- Fixed half of a water swivel with worm drive; 600 a year, outdoors, wet.
- Datum: swivel axis; z 0 at the worm wheel's middle, + toward the turning pipe.
- Fixed pipe: face z −38, socket 100 × 12.5; four M8, radius 62, at ±62°, ±118° on one pipe and 48°, 132°, −33°, −147° on the other; 5 mm dowel at 180°, radius 63.
- Turning sleeve: nose 82, to z −49.5, on a 3.55 O-ring; rim 116.9, with a 2.4 O-ring; flange face z 27.5.
- Outer race 108 × 18.8, top z −14, with a 1.2 retaining ring; balls enter at 180°, z −18.9 and −27.9, through 8 mm plugs.
- Wheel 116.4 × 16; worm axis 67.7 out at 0°; 28 × 8 bearings, outer faces ±48; covers at ±52, three M4, radius 19.
- Also: M6 stop screw (radius 64, 40°), M6 grease nipple, M5 cable clip.
- Loads: 530 N m tilting; 5.3 kN thrust, 7.9 at test.

A drum with a barrel across it is a casting shape, and 600 a year suits sand. I use A356 and bore neck, race seat and gear chamber in one chucking, so they share an axis.

The drum is 140 across. That leaves about 15 mm round the race and 10 round the gear chamber, whose 118 bore clears the wheel by 0.8 and the sleeve's rim by 0.55. The top stops at z 26.5, 1 mm short of the turning flange, because the tilting load cocks the sleeve. For the same reason the lips beside the water seal clear the nose by 0.4 on the wet side and 0.2 behind.

The spigot carries an O-ring outside and the running seal inside, with 3 mm of metal between their grooves. Behind the running seal a 3 mm weep hole lets seepage out before it reaches the balls. Where the axis stands upright, the hole alone is enough. On the pipe with screws at 48° and 132° the axis lies level and 135° is lowest, but a hole there would cut into the M8 at 132°. Alone, a hole at 150° would leave about 2 mm of water standing against the race, and one at 140° still 1 mm, which gets among the balls. So the hole sits at 140°, 3 mm clear of the nearest M8, and a groove 101 across runs just below the race, from z −34.8 to −32.8. Water then drains 1 mm below the lip of the race's bore, and the race keeps a shoulder 3.5 mm wide.

Both screw patterns are tapped in every housing, eight M8 holes in all, so one part fits either pipe.

CAD program (CadQuery, mm):

```python
"""Swivel housing."""

from math import cos, pi, radians, sin, tan
import cadquery as cq

X, Y, Z = cq.Vector(1, 0, 0), cq.Vector(0, 1, 0), cq.Vector(0, 0, 1)
SIDES = (-1, 1)
COARSE = {2.5: 0.45, 3: 0.5, 4: 0.7, 5: 0.8, 6: 1, 8: 1.25, 10: 1.5, 12: 1.75}


class Holes:
    def __init__(self, at, way, d, depth, pitch, drilled, fit):
        self.at = [cq.Vector(p) for p in at]
        self.way = way
        self.d = d
        self.depth = depth
        self.pitch = pitch
        self.drilled = drilled
        self.fit = fit


def plain(at, way, d, depth, fit=""):
    """Holes from the points at, along way. fit: "reamed", or "flat" for a counterbore or spot face."""
    return Holes(at, way, d, depth, 0, depth, fit)


def tapped(at, way, d, depth):
    """Tapped holes; the core is drilled two pitches deeper than the thread."""
    pitch = COARSE[d]
    return Holes(at, way, d, depth, pitch, depth + 2 * pitch, "")


def polar(r, angle, z=0):
    return cq.Vector(r * cos(radians(angle)), r * sin(radians(angle)), z)


def circle_of(r, count, z=0, start=0):
    return [polar(r, start + 360 * k / count, z) for k in range(count)]


GROOVE_W = 4.8
GROOVE_DEPTH = 3
DRAFT = 1.5
DRUM_R, DRUM_TOP, DRUM_BACK = 70, 26.5, -38  # the top stays clear of the turning flange when the jet cocks it
SPIGOT_R, SPIGOT_END = 50, -50
CHAMBER_R, CHAMBER_FLOOR, SEAL_R = 59, -9, 44
RACE_R = 49
ROW_PITCH = 9
OUTER_SEAT_R = 54
OUTER_W = 18.8
OUTER_TOP = -14
RACE_MID = OUTER_TOP - OUTER_W / 2
RACE_Z = [RACE_MID - s * ROW_PITCH / 2 for s in SIDES]
WEEP_ROOM_R = 46.4
DRAIN_R, DRAIN_W = 50.5, 2  # a groove below the outer race keeps water under the race's bore where the axis lies level
RETAINER_SUNK = 1.5
RETAINER_GROOVE = 1.3
LAND_R = SEAL_R - GROOVE_DEPTH
MOUTH_GAP = 0.4
LAND_GAP = 0.2
MODULE = 2
TEETH = 56
LEAD_ANGLE = 5
LEAD = pi * MODULE / cos(radians(LEAD_ANGLE))
WHEEL_R, WORM_R = LEAD * TEETH / 2 / pi, MODULE / 2 / sin(radians(LEAD_ANGLE))  # pitch radii
CENTRES = WHEEL_R + WORM_R
BARREL_R, BARREL_END = 25, 52
BEARING_R = 14
BEARING_SEAT_R = BEARING_R - 0.01  # N7
COVER_SCREW_R = 19
MOUNT_R = 62
RISER_ANGLES, TILT_ANGLES = (62, -62), (48, -33)  # the screws lie where a driver passes the pipe
STOP_R = 64
STOP_ANGLE = 40
CLIP_ANGLE = 105
CLIP_Z = -16
CLIP_SEAT = 69
BALL_HOLE_D = 8
DOWEL_D, DOWEL_L, DOWEL_R, DOWEL_PROUD = 5, 40, 63, 9  # pins both ball plugs, and clocks the housing on its flange
WEEP_ANGLE = 140  # 5 degrees off the lowest point where the axis lies level, to clear the M8 at 132


def mount_points(z, angles):
    return [polar(MOUNT_R, a, z) for angle in angles for a in (angle, 180 - angle)]


HOUSING_MOUNT = tapped(mount_points(DRUM_BACK, RISER_ANGLES + TILT_ANGLES), Z, 8, 15.5)
HOUSING_STOP = tapped([polar(STOP_R, STOP_ANGLE, DRUM_TOP)], Z * -1, 6, 12)
HOUSING_ENDS = [tapped([(CENTRES + p.x, s * BARREL_END, p.y) for p in circle_of(COVER_SCREW_R, 3)], Y * -s, 4, 11) for s in SIDES]
HOUSING_PLUGS = plain([(-DRUM_R, 0, z) for z in RACE_Z], X, BALL_HOLE_D, DRUM_R - OUTER_SEAT_R + 2, fit="reamed")
HOUSING_DOWEL = plain([(-DOWEL_R, 0, DRUM_BACK)], Z, DOWEL_D, DOWEL_L - DOWEL_PROUD + 1, fit="reamed")
HOUSING_WEEP = plain([polar(DRUM_R, WEEP_ANGLE, DRUM_BACK + 2.8)], polar(-1, WEEP_ANGLE), 3, DRUM_R - WEEP_ROOM_R + 0.5)
HOUSING_SEATS = [plain([polar(DRUM_R + 1, a, z)], polar(-1, a), 13, DRUM_R + 1 - CLIP_SEAT, fit="flat") for a, z in ((180, 0), (CLIP_ANGLE, CLIP_Z))]
HOUSING_GREASE = tapped([(-CLIP_SEAT, 0, 0)], X, 6, 12.5)
HOUSING_CLIP = tapped([polar(CLIP_SEAT, CLIP_ANGLE, CLIP_Z)], polar(-1, CLIP_ANGLE), 5, 10)


def seal_groove(r, z, bore):
    """Corners of an O-ring groove in a shaft of radius r, from z upward."""
    return (r, z), (bore - GROOVE_DEPTH, z), (bore - GROOVE_DEPTH, z + GROOVE_W), (r, z + GROOVE_W)


def drill(body, *tables):
    """Cuts tables of holes into body."""
    for t in tables:
        for p in t.at:
            body = body.cut(cq.Solid.makeCylinder(t.d / 2, t.depth, p, t.way))
            if t.pitch:
                body = body.cut(cq.Solid.makeCylinder(round(t.d - t.pitch, 1) / 2, t.drilled, p, t.way))
    return body


def housing_skin(top=DRUM_TOP, back=DRUM_BACK, end=BARREL_END):
    lean = tan(radians(DRAFT))
    drum = (
        cq.Workplane("XZ")
        .polyline([(0, back), (-DRUM_R - back * lean, back), (-DRUM_R, 0), (-DRUM_R + top * lean, top), (0, top)])
        .close()
        .revolve(360, (0, 0, 0), (0, 1, 0))
    )
    barrel = cq.Workplane("XZ", origin=(CENTRES, 0, 0)).circle(BARREL_R).extrude(end, both=True)
    return drum.union(barrel)


NOSE_SEAL_Z = SPIGOT_END + 5

r = SPIGOT_R - 0.04
spigot = (
    cq.Workplane("XZ")
    .polyline([(0, SPIGOT_END), (r - 0.8, SPIGOT_END), (r, SPIGOT_END + 0.8), *seal_groove(r, SPIGOT_END + 3, SPIGOT_R), (r, DRUM_BACK), (0, DRUM_BACK)])
    .close()
    .revolve(360, (0, 0, 0), (0, 1, 0))
)

# the water seal's groove, the room and groove that the weep hole drains, the outer race's seat with its retaining ring's groove, and the gear chamber
mouth, neck, foot = LAND_R + MOUTH_GAP, LAND_R + LAND_GAP, OUTER_TOP - OUTER_W
groove, lip = OUTER_SEAT_R + RETAINER_SUNK, OUTER_TOP + RETAINER_GROOVE
cavity = (
    cq.Workplane("XZ")
    .moveTo(0, SPIGOT_END)
    .lineTo(mouth, SPIGOT_END)
    .lineTo(mouth, NOSE_SEAL_Z)
    .lineTo(SEAL_R, NOSE_SEAL_Z)
    .lineTo(SEAL_R, NOSE_SEAL_Z + GROOVE_W)
    .lineTo(neck, NOSE_SEAL_Z + GROOVE_W)
    .lineTo(neck, DRUM_BACK)
    .lineTo(neck + 1, DRUM_BACK + 1)
    .lineTo(WEEP_ROOM_R, DRUM_BACK + 1)
    .lineTo(RACE_R, foot - DRAIN_W)
    .lineTo(DRAIN_R, foot - DRAIN_W)
    .lineTo(DRAIN_R, foot)
    .lineTo(OUTER_SEAT_R, foot)
    .lineTo(OUTER_SEAT_R, OUTER_TOP)
    .lineTo(groove, OUTER_TOP)
    .lineTo(groove, lip)
    .lineTo(OUTER_SEAT_R, lip)
    .lineTo(OUTER_SEAT_R, CHAMBER_FLOOR - 0.5)
    .lineTo(OUTER_SEAT_R + 0.5, CHAMBER_FLOOR)
    .lineTo(CHAMBER_R - 0.8, CHAMBER_FLOOR)
    .tangentArcPoint((0.8, 0.8))
    .lineTo(CHAMBER_R, DRUM_TOP - 1.5)
    .lineTo(CHAMBER_R + 0.7, DRUM_TOP)
    .lineTo(0, DRUM_TOP)
    .close()
    .revolve(360, (0, 0, 0), (0, 1, 0))
)
part = housing_skin().union(spigot).cut(cavity)

# the worm's bore, and a seat at each end of it
for s in SIDES:
    part = part.cut(cq.Workplane("XZ", origin=(CENTRES, s * BARREL_END, 0)).circle(BARREL_R + 0.5).extrude(-s * 12))
worm_bore = (
    cq.Workplane("XY", origin=(CENTRES, 0, 0))
    .polyline([
        (0, -BARREL_END),
        (BEARING_SEAT_R + 0.5, -BARREL_END),
        (BEARING_SEAT_R, -BARREL_END + 0.5),
        (BEARING_SEAT_R, BARREL_END - 0.5),
        (BEARING_SEAT_R + 0.5, BARREL_END),
        (0, BARREL_END),
    ])
    .close()
    .revolve(360, (0, 0, 0), (0, 1, 0))
)
part = part.cut(worm_bore)

result = drill(part, HOUSING_MOUNT, HOUSING_STOP, *HOUSING_ENDS, HOUSING_PLUGS, HOUSING_DOWEL, HOUSING_WEEP, *HOUSING_SEATS, HOUSING_GREASE, HOUSING_CLIP)
```
